A looped handlebar of stainless tube, 28 mm across with a 2 mm wall, is held at the top of a machine's handle. Design the upper half of the clamp.

Datum: the tube's axis, at the middle of its straight part. The straight part is 308 mm long, and the tube's two ends meet at its middle, so the clamp also has to hold them in line. The lower half has a flat face 0.5 mm below the axis and four M8 threads, 80 mm either side along the tube and 22 mm either side across it.

A user pulls with up to 400 N on the grip, 190 mm from the axis, and the bar must not turn. It is used outdoors with gloves. 200 a year.

The bar tries to turn with 400 N × 0.19 m = 76 N m, and only friction holds it. Four M8 screws at 8 kN each press 32 kN on the tube. With friction of 0.12 on both halves at 14 mm radius that holds 107 N m.

The section is constant, so the clamp is sawn from a 6063-T6 extrusion, 60 × 20 mm. The lower half can come from the same bar, and one die serves both. The groove's centre lies 0.5 mm outside the flat face. With the lower half this leaves a 1 mm gap, so the screws squeeze the tube and not the faces.

The clamp is 196 mm long. That puts 98 mm of grip on each side of the joint between the tube's ends. Over the groove 6.5 mm of metal remains, and at the joint face 3.5 mm on each side of the 9 mm screw holes. The upper edges are chamfered by 1 mm for the hands, and it is powder coated. The chamfer is no wider because of the 13 mm screw heads, which reach to 28.5 mm from the middle. With 3 mm the back would be flat only to 27 mm, so each head would hang 1.5 mm over the slope and bear unevenly; with 1 mm it is flat to 29 mm.

The part in build123d (millimetres):

```python
"""Bar clamp."""

from math import radians, sin, tan
from build123d import *

UP = (0, 0, 1)
DOWN = (0, 0, -1)
CLEAR = {3: 3.4, 4: 4.5, 5: 5.5, 6: 6.6, 8: 9, 10: 11, 12: 13.5}


def grid(xs, ys):
    return [(x, y) for y in ys for x in xs]


def pair(half, middle=0):
    return (middle - half, middle + half)


BAR_D = 28
CLAMP_L = 196
CLAMP_H = 20
CLAMP_HOLES = grid(pair(80), pair(22))


def wire_through(corners, closed=True):
    """Lines through (point, size) corners, rounded where size is positive and chamfered where it is negative."""
    runs = []
    for k, (p, size) in enumerate(corners):
        if not size:
            runs.append([p])
            continue
        a, b = (corners[k - 1][0] - p).normalized(), (corners[(k + 1) % len(corners)][0] - p).normalized()
        half = radians(a.get_angle(b)) / 2
        back = size / tan(half) if size > 0 else -size
        middle = [p + (a + b).normalized() * (size / sin(half) - size)] if size > 0 else []
        runs.append([p + a * back, *middle, p + b * back])
    edges = []
    for k, run in enumerate(runs):
        if len(run) > 1:
            edges.append(Edge.make_three_point_arc(*run) if len(run) == 3 else Edge.make_line(*run))
        following = runs[(k + 1) % len(runs)][0]
        if (closed or k + 1 < len(runs)) and (following - run[-1]).length > 1e-6:
            edges.append(Edge.make_line(run[-1], following))
    return Wire(edges)


def outline(corners, plane=Plane.XY):
    """A face on that plane, looking along its normal."""
    face = Face(wire_through([(plane.from_local_coords((c[0], c[1])), c[2] if len(c) > 2 else 0) for c in corners]))
    return face if face.normal_at().dot(plane.z_dir) > 0 else -face


def on(z, points):
    return [(x, y, z) for x, y in points]


def rod(start, way, d, length):
    return Solid.make_cylinder(d / 2, length, Plane(start, z_dir=way))


def drill(points, d, depth, way=DOWN):
    add([rod(p, way, d, depth) for p in points], mode=Mode.SUBTRACT)


def clamp_section():
    """Both halves are sawn from one extrusion; z = 0 is their back, and the tube's axis lies at z = 20.5. The upper half is drawn upside down."""
    with BuildSketch(Plane.YZ) as section:
        add(outline([(-30, 0, -1), (30, 0, -1), (30, CLAMP_H), (-30, CLAMP_H)]))  # a wider chamfer would run under the screw heads
        with Locations((0, CLAMP_H + 0.5)):
            Circle(BAR_D / 2, mode=Mode.SUBTRACT)
    return section.sketch.face()


with BuildPart() as part:
    extrude(clamp_section(), CLAMP_L / 2, both=True)
    drill(on(0, CLAMP_HOLES), CLEAR[8], CLAMP_H, UP)

result = part.part
```
